Two of these charge a robot vacuum that backs onto its dock's plate. Each must rise through a window in the plate and press on a pad under the robot. Datum: the lower face of a screw boss under the plate, and its 2.2 mm screw's axis.

- Docked, the pad lies 34.8 mm in front of the screw and 10.7 mm above the boss's face. It arrives from the front, sliding.
- The window is 9.2 mm wide and runs from 28.8 to 45.3 mm in front of the screw. The plate's top is 4.4 mm above the boss's face at the pad, and 3.4 mm at the window's front end. The plate is 2.5 mm thick.
- The floor lies 3.4 mm below the boss's face.
- Force on the pad: 0.5 to 1.2 N, because the light tail must also squeeze a seal.
- 19 V, 1.2 A, from a lead 1.2 mm thick that ends on the foot's upper side, 5 mm behind the screw. Dust, and drips from a wet mop.
- Nothing may hook under its free end.
- 100,000 a year.

A long, soft spring suits a light robot. It is phosphor bronze strip, 0.4 by 8 mm, stamped, bent and nickel plated against wet and wear.

The foot is screwed up against the boss. From there the strip runs forward under the plate, rises through the window to a round crest, and comes down again. The side that meets the arriving pad slopes at 52 degrees, so the pad rides up on it. The tip ends below the plate's surface, also when the spring is free, so nothing can hook it.

It is bent 3.7 degrees further than it sits, which is 2 mm at the crest, 31 mm from the foot's bend. The screw's 4.2 mm head holds the strip only to 2.1 mm from the axis, so 32.7 mm of it bends. As a plain cantilever, 3 × 110,000 × 0.043 × 2 / 32.7³ gives 0.8 N, and the hump makes it a little softer. The stress is about 125 MPa, far below the limit of spring-hard bronze.

CAD program (FreeCAD, mm):

```python
"""Dock contact, drawn as it sits under the pad; it is made with the foot's bend 3.7 degrees further up.

x runs to the rear from the dock's middle, z up from the floor: the screw's axis is at x = -18, the boss's face at z = 3.4.
"""

import math
import FreeCAD as App
import Part
from FreeCAD import Vector

WALL = 2.5
PLAY = 0.2  # running clearance between mouldings
BIG, SMALL = 2.9, 2.2  # thread-forming screws
CLEAR = {BIG: 3.2, SMALL: 2.4}
FLOOR = 10  # ground clearance
DECK = FLOOR + WALL
CASTER_X = 131
TRAIL = 6
BIN_LOW = DECK + PLAY
PAD_X = -136.5
PAD_Z = 4.5
DOCKED_X = -189
RAIL_X = (-72, -26, -25)
RAIL_TOP = 20.4
CONTACT_X, CONTACT_Z, CONTACT_W, CONTACT_T, CONTACT_BEND = -18, 3, 8, 0.4, 2


def sin(angle):
    return math.sin(math.radians(angle))


def cos(angle):
    return math.cos(math.radians(angle))


def tan(angle):
    return math.tan(math.radians(angle))


def polar(r, angle, about=(0, 0)):
    return about[0] + r * cos(angle), about[1] + r * sin(angle)


def polygon(points):
    """A face through the points, drawn in x and z; the third number is that corner's own radius."""
    corners = [Vector(x, 0, z) for x, z, r in points]
    arcs, ends = [], []
    for i, (x, z, r) in enumerate(points):
        corner = corners[i]
        if not r:
            arcs.append(None)
            ends.append((corner, corner))
            continue
        a = (corners[i - 1] - corner).normalize()
        b = (corners[(i + 1) % len(corners)] - corner).normalize()
        half = math.degrees(a.getAngle(b)) / 2
        start, end = corner + a * (r / tan(half)), corner + b * (r / tan(half))
        middle = corner + (a + b).normalize() * (r / sin(half) - r)
        arcs.append(Part.Arc(start, middle, end).toShape())
        ends.append((start, end))
    edges = []
    for i, arc in enumerate(arcs):
        edges.append(Part.LineSegment(ends[i - 1][1], ends[i][0]).toShape())
        if arc:
            edges.append(arc)
    return Part.Face(Part.Wire(edges))


def across(face, y0, y1):
    """A face drawn in x and z, extruded from y0 to y1."""
    return face.translated(Vector(0, y0, 0)).extrude(Vector(0, y1 - y0, 0))


def strip(path, t, radius):
    """Section of a bent strip whose right-hand face follows the path, with the same inside radius at each bend."""
    ways = [math.degrees(math.atan2(b[1] - a[1], b[0] - a[0])) for a, b in zip(path, path[1:])]
    near, far = [], []
    for at, a, b in zip(path, ways[:1] + ways, ways + ways[-1:]):
        turn = (b - a + 180) % 360 - 180
        near.append((*at, turn and radius + t * (turn > 0)))
        far.append((*polar(t / cos(turn / 2), a + 90 + turn / 2, at), turn and radius + t * (turn < 0)))
    return polygon(near + far[::-1])


PLATE_Z = BIN_LOW - 2.8
PIVOT_X = CASTER_X + TRAIL
PITCH = math.degrees(math.atan2(RAIL_TOP - PLATE_Z, PIVOT_X + RAIL_X[1] - DOCKED_X))
DOCKED = (
    App.Placement(Vector(DOCKED_X, 0, 0), App.Rotation(Vector(0, 0, 1), 180))
    * App.Placement(Vector(PIVOT_X, 0, 0), App.Rotation(Vector(0, 1, 0), PITCH))
    * App.Placement(Vector(-PIVOT_X, 0, 0), App.Rotation())
)
CREST = DOCKED.multVec(Vector(PAD_X, 0, PAD_Z))


def contact_path():
    """The contact's strip as (x, z) corners of its underside; its tip stays under the plate, where nothing can catch it."""
    flanks, low = (52, 68), CONTACT_Z + 0.6
    apex = CREST.z - CONTACT_T - CONTACT_BEND + CONTACT_BEND * cos((flanks[1] - flanks[0]) / 2) / cos(sum(flanks) / 2)
    return [
        (CREST.x - (apex - low) / tan(flanks[0]), low),
        (CREST.x, apex),
        (CREST.x + (apex - low) / tan(flanks[1]), low),
        (CONTACT_X - 4, CONTACT_Z),
        (CONTACT_X + 6, CONTACT_Z),
    ]


contact = across(strip(contact_path(), CONTACT_T, CONTACT_BEND), -CONTACT_W / 2, CONTACT_W / 2)
result = contact.cut(Part.makeCylinder(CLEAR[SMALL] / 2, 5, Vector(CONTACT_X, 0, 0)))
Part.show(result)
```
